- Carries the hull of a tracked cargo platform on its two track frames, from one side to the other.
- Datum: the machine's centre line, x outward, both sides alike.
- It rests on two sills, 20 mm wide, centred at x = 290. Posts bring the deck's load down on top of it there.
- It passes through the inner track plates at x = 362 to 366 and ends against the outer plates, whose inner faces are at x = 498.2.
- An electronics tray lies on top and is held by M8 bolts at x = 130. They go in from above, and nothing may stand proud under the tray.
- Load: the laden platform weighs 502 kg, carried by four beam ends. The track's push acts at x = 432.
- Wet and muddy outside the hull.
- 60 a year.

Each end takes 502 x 9.81 / 4 = 1.23 kN. Its lever from the sill's middle is 142 mm, so the beam sees 175 N m all the way between the sills. Square tube of 40 x 40 x 2 mm in S235 holds that at about 60 MPa at its weakest section, the bolt holes, which leaves room for bumps. A 20 mm tube with the same wall would be past its yield.

One straight piece, 996.4 mm long, runs from outer plate to outer plate, so no weld in the hull has to carry the bending. It is sawn square at both ends.

A 2 mm wall is too thin for an M8 thread, and no nut can be reached inside. The top wall therefore has two 11 mm holes for rivet nuts, 130 mm either side of the middle. They are countersunk to 12 mm, so that the nuts' heads lie flush and the tray sits flat.

CAD program (FreeCAD, mm):

```python
"""Cross beam, drawn along Z from one end at z = 0. The machine's centre line is at z = 498.2, and the beam's top faces +Y."""

import FreeCAD as App
import Part
from FreeCAD import Vector

FIT = 0.2  # play between a track plate and the bearing's cheek beside it
BEAM, BEAM_WALL, BEAM_R = 40, 2, 4
RIVET_NUT_D = 11
RIVET_RIM_D = 12  # its small head lies flush in a 90 degree countersink
TRACK_X = 432
CHEEK_U = 66
PLATE_U = CHEEK_U + FIT
TRAY_BOLT_X = 130
Y = Vector(0, 1, 0)
SIDES = {-1: "left", 1: "right"}


def rounded_bar(side, height, r, length):
    """A bar along Z from z = 0, centred on the axis, with its long edges rounded."""
    bar = Part.makeBox(side, height, length, Vector(-side / 2, -height / 2, 0))
    return bar.makeFillet(r, [e for e in bar.Edges if e.BoundBox.ZLength > length / 2])


def rivet_hole(depth, top):
    """The countersunk hole for a rivet nut, from top downward along -Y."""
    r, rim = RIVET_NUT_D / 2, RIVET_RIM_D / 2
    sink = rim - r
    cone = Part.makeCone(rim, r, sink, top, -Y)
    bore = Part.makeCylinder(r, depth - sink, top - Y * sink, -Y)
    return cone.fuse(bore)


BEAM_L = 2 * (TRACK_X + PLATE_U)
length = BEAM_L
rivet_nuts = [BEAM_L / 2 + s * TRAY_BOLT_X for s in SIDES]
side = BEAM
wall = BEAM_WALL
r = BEAM_R
height = side

part = rounded_bar(side, height, r, length)
part = part.cut(rounded_bar(side - 2 * wall, height - 2 * wall, r - wall, length))
for z in rivet_nuts:
    part = part.cut(rivet_hole(2 * wall, Vector(0, height / 2, z)))

result = part
Part.show(result)
```
